A robot arm's first joint stands on a hollow column, and this piece joins the two. Heights are from the bench, on the joint's axis.

The joint's mounting face is at 94.5. It has a 41.97 mm pilot, 2 deep, and sixteen M3 positions on 54 mm, 22.5° apart. Those at 33.75°, 56.25°, 168.75° and 281.25° hold screw heads, 5.5 across and 3 high, that stand down from the face. The other twelve take M3 screws from below, tightened with a straight torque driver. A 28 mm can reaches down to 82.3, and a 22 mm gearhead goes on below it.

The column has a 42 mm bore from its rim at 88.4 down to a lip at 70. Eight M4 screws come up 7 mm through the lip on 34 mm, every 45° from 0°, and there are 3 mm dowel holes at 22.5° and 157.5°. The column widens to 57 mm at its foot. Tilt is 50 Nm and torque 70 Nm. Two needed each year.

The twelve M3 screws lie on a 27 mm radius, and the column's foot reaches 28.5 mm, so a straight driver can't get past the column. This piece therefore goes on the joint first, on the open bench, and then plugs into the column. It is turned from 7075-T6 and drilled.

- **Flange:** 63 across and 3 thick, with a 42 mm bore for the pilot, twelve 3.4 mm holes and four 5.8 mm holes that clear the standing heads.
- **Neck:** 46 across and 3 high, exactly the height of an M3 head, so the seam lies level with the heads' lower ends.
- **Spigot:** 41.97 across and 18.5 long, which centres the joint in the column's bore. With 0.03 mm of play there, it takes no tilt while the end face is clamped to the lip.
- **End face:** eight M4 threads, 8.5 deep, and two pressed dowels. The 70 Nm asks 70 / 0.017 / 8 = 515 N of friction at each screw. The 50 Nm of tilt pulls with at most 50 / 0.017 / 4 = 735 N at one screw, well under the 4 kN or so to which even a class 8.8 M4 is tightened.
- **Bore:** 29 mm round the can and 26 below it, which leaves 2 mm of metal beside the M4 threads.

The model, in build123d:

```python
"""Pedestal head. The cone stands in the way of a driver under the flange. So the flange is a piece of its own, which is screwed to J1 first; its seam lies behind the screw heads"""

from math import cos, hypot, radians, sin
from types import SimpleNamespace as Sizes
from build123d import *

PITCH = {1.6: 0.35, 2: 0.4, 2.5: 0.45, 3: 0.5, 4: 0.7, 5: 0.8, 6: 1, 8: 1.25}  # ISO metric coarse
CORE = {1.6: 1.25, 2: 1.6, 2.5: 2.05, 3: 2.5, 4: 3.3, 5: 4.2, 6: 5, 8: 6.8}  # tap drills
CLEAR = {1.6: 1.8, 2: 2.4, 2.5: 2.9, 3: 3.4, 4: 4.5, 5: 5.5, 6: 6.6, 8: 9}  # ISO 273 medium
HEAD = {1.6: 3, 2: 3.8, 2.5: 4.5, 3: 5.5, 4: 7, 5: 8.5, 6: 10, 8: 13}  # ISO 4762
DEEP_GROOVE = Sizes(w=5, ring_t=1.45, shield=0.3, shoulder=1)  # ball bearings 6800 and 6802
SLIP = 0.03  # taken off a pilot, or added to a dowel's free hole
GRIP = 0.02  # taken off the hole that a dowel is pressed into
LEAD = 0.4  # lead-in chamfers
CARRIER_T = 2  # flange, motor plate and pilot of the motor carrier
COUPLING = Sizes(lip=0.8, gap=0.4, tip=1.8, play=0.05)  # lip behind its bearing, air behind that, end past the wave generator
BEARING_W = 6
SEAL_SEAT = Sizes(mouth=0.3, groove=1.1, w=0.9, land=0.6)  # plain mouth and groove over the nut's diameter; the groove's width, and the land above it
CLAMP_T = 2
MOUNT_T = 3  # the flange by which a link carries a joint
TRACK_Y = 1.5  # the scale's track lies this far above the board's middle, the index track as far below
INDEX = Sizes(cube=2, x=5.2, lead=3)  # magnet; its switch from the board's middle; degrees short of the switch at the end of the range
FLAT_DEEP = 2


def joint_sizes(**given):
    j = Sizes(**given)
    j.mount = j.spline_w + CARRIER_T  # from the spline's seat back to the carrying link
    j.rim_d = j.spline_d + 3
    j.hub_z = -j.spline_w - j.hub_out  # back of the wave generator
    j.cup_stack = j.boss_t + CLAMP_T
    number, bore, outside = j.input_bearing
    j.input = Sizes(name=f"{j.name} input", number=number, d=bore, od=outside, z=j.hub_z - DEEP_GROOVE.w, nut_d=outside + 1, nut_t=j.hub_out - 0.8,
                    inner_land=bore + 2 * DEEP_GROOVE.shoulder, outer_land=outside - 2 * DEEP_GROOVE.shoulder)
    j.motor_z = j.input.z - COUPLING.lip - COUPLING.gap - CARRIER_T
    j.brake_z = j.motor_z - j.gear_l
    j.motor_end = j.brake_z - j.brake_l - j.motor_l
    j.nut_z = j.bearing_z + 2 * BEARING_W
    j.nut_d = j.bearing_od + 1
    j.shaft_top = j.nut_z + 2
    j.flange_z = j.face - j.flange_t
    j.top = j.flange_z - 0.5
    j.seal_z = j.top - SEAL_SEAT.land - SEAL_SEAT.w
    j.nut_t = j.seal_z - j.nut_z
    j.inner_land = j.bearing_d + 2 * j.ring_t  # shoulders touch one bearing ring only
    j.outer_land = j.bearing_od - 2 * j.ring_t + 0.8
    j.scale_bore = j.inner_land - 1
    j.scale_seat = j.scale_bore - 0.06
    j.scale_z = j.bell_z + INDEX.cube
    j.sensor_z = j.scale_z + j.scale_w / 2 - TRACK_Y
    j.flat = j.d / 2 - FLAT_DEEP
    j.hole_angles = [j.first_hole + 360 * k / j.spline_holes for k in range(j.spline_holes)]
    j.keeper_angles = [j.hole_angles[k] for k in j.keepers]
    j.mount_angles = [a for a in j.hole_angles if a not in j.keeper_angles]
    return j


LARGE = joint_sizes(
    name="Large", d=66, neck=2, face=40, flange_d=66, flange_t=5, link_pcd=59, link_m=3, dowel=3, floor=3, cover_t=8,
    ratio=120, spline_d=60, spline_w=6.5, step_d=48, step_l=2.5, spline_pcd=54, spline_holes=16, first_hole=18.75, keepers=(4, 5, 10, 15),  # cup set CSG-17-2A
    pitch_d=43.2, cup_l=20, boss_d=27.2, boss_t=3, cup_bore=10, cup_pcd=19, cup_m=5, pin_pcd=21.5, hub_d=18, hub_l=20.7, hub_out=6, input_bearing=(6802, 15, 24),
    bearing_d=50, bearing_od=62, ring_t=2, ball=3.2, balls=30, bearing_z=17, web_t=6, cup_room=46,
    scale_d=57.3, bell_z=8, scale_w=4, shaft_pcd=38, shaft_m=4, shaft_screws=8, recess_d=26, shaft_floor=27.5,
    pilot_d=42, can_d=28, gear_d=22, gear_l=40, gear_boss=10, gear_pcd=17, gear_shaft=4, gear_shaft_l=12,
    brake_l=5, motor_d=22, motor_l=32, encoder_l=6, rated=51, peak=70, amps=0.23)  # N m at the joint, and the current that gives the peak
PEDESTAL = Sizes(h=94.5, foot_d=96, foot_t=3.5, low_d=57, top_d=46, wall=2, pcd=76, bolts=(-90, -45, 45, 90, 135, -135), dowel_pcd=80, dowel=4, root=0.8, hole_d=12, hole_z=19, hole_angle=72, clock=-75)
PEDESTAL_HEAD = Sizes(neck=3, gap=0.1, seat=70, lip=5, bore=26, pcd=34, m=4, screws=8, thread=8.5, dowel=3, dowels=(22.5, 157.5), dowel_deep=5)
DOWN = (Align.CENTER, Align.CENTER, Align.MAX)
FLIP = Rot(180, 0, 0)


def ring(pcd, angles):
    """Points on a bolt circle: at the given angles, or so many evenly spaced."""
    angles = [360 * k / angles for k in range(angles)] if isinstance(angles, int) else angles
    return [(pcd / 2 * cos(radians(a)), pcd / 2 * sin(radians(a))) for a in angles]


def chamfered(outline):
    """A closed turned outline of (diameter, z) corners; a third number chamfers that corner."""
    points = []
    for k, (d, z, *size) in enumerate(outline):
        for other in (outline[k - 1], outline[(k + 1) % len(outline)]) if size else ():
            share = size[0] / hypot((other[0] - d) / 2, other[1] - z)
            points.append((d + (other[0] - d) * share, z + (other[1] - z) * share))
        if not size:
            points.append((d, z))
    return points


def half_section(outline):
    with BuildSketch(Plane.XZ) as sketch:
        Polygon(*[(d / 2, z) for d, z in chamfered(outline)], align=None)
    return sketch.sketch


def drill_depth(m, thread):
    return thread + 3 * PITCH[m]


def drilled(d, depth):
    """A flat-bottomed or through hole, down from each current location."""
    Cylinder(d / 2, depth, align=DOWN, mode=Mode.SUBTRACT)


def tapped(m, thread):
    """A blind tapped hole, down from each current location."""
    drilled(m, thread)
    drilled(CORE[m], drill_depth(m, thread))


def mount_holes(j):
    """The holes of a flange that carries joint j: pilot, screws, and room for the joint's own keeper screws, which clock it."""
    drilled(j.pilot_d, MOUNT_T)
    Cone(j.pilot_d / 2, j.pilot_d / 2 + LEAD, LEAD, align=DOWN, mode=Mode.SUBTRACT)
    with Locations(*ring(j.spline_pcd, j.mount_angles)):
        drilled(CLEAR[3], MOUNT_T)
    with Locations(*ring(j.spline_pcd, j.keeper_angles)):
        drilled(HEAD[3] + 0.3, MOUNT_T)


HEAD_BOLTS, HEAD_DOWELS = ring(PEDESTAL_HEAD.pcd, PEDESTAL_HEAD.screws), ring(PEDESTAL_HEAD.pcd, PEDESTAL_HEAD.dowels)
CONE_TOP = PEDESTAL.h - MOUNT_T - PEDESTAL_HEAD.neck - PEDESTAL_HEAD.gap


def pedestal_head_outline():
    p, h, j = PEDESTAL, PEDESTAL_HEAD, LARGE
    flange, seam, can = p.h - MOUNT_T, CONE_TOP + h.gap, p.h + j.mount + j.motor_z - 0.5
    return [(h.bore, h.seat), (j.pilot_d - SLIP, h.seat, LEAD), (j.pilot_d - SLIP, seam), (p.top_d, seam), (p.top_d, flange, p.root), (j.rim_d, flange), (j.rim_d, p.h, 0.3),
            (j.pilot_d, p.h, LEAD), (j.pilot_d, flange), (j.can_d + 1, flange, LEAD), (j.can_d + 1, can), (h.bore, can)]


p, h = PEDESTAL, PEDESTAL_HEAD
with BuildPart() as part:
    revolve(half_section(pedestal_head_outline()), Axis.Z)
    with Locations(Pos(0, 0, p.h) * Rot(0, 0, p.clock)):
        mount_holes(LARGE)
    with Locations(*[Pos(x, y, h.seat) * FLIP for x, y in HEAD_BOLTS]):
        tapped(h.m, h.thread)
    with Locations(*[Pos(x, y, h.seat) * FLIP for x, y in HEAD_DOWELS]):
        drilled(h.dowel - GRIP, h.dowel_deep + 0.5)
        drilled(h.dowel - 0.2, h.dowel_deep + 1.5)

result = part.part
```
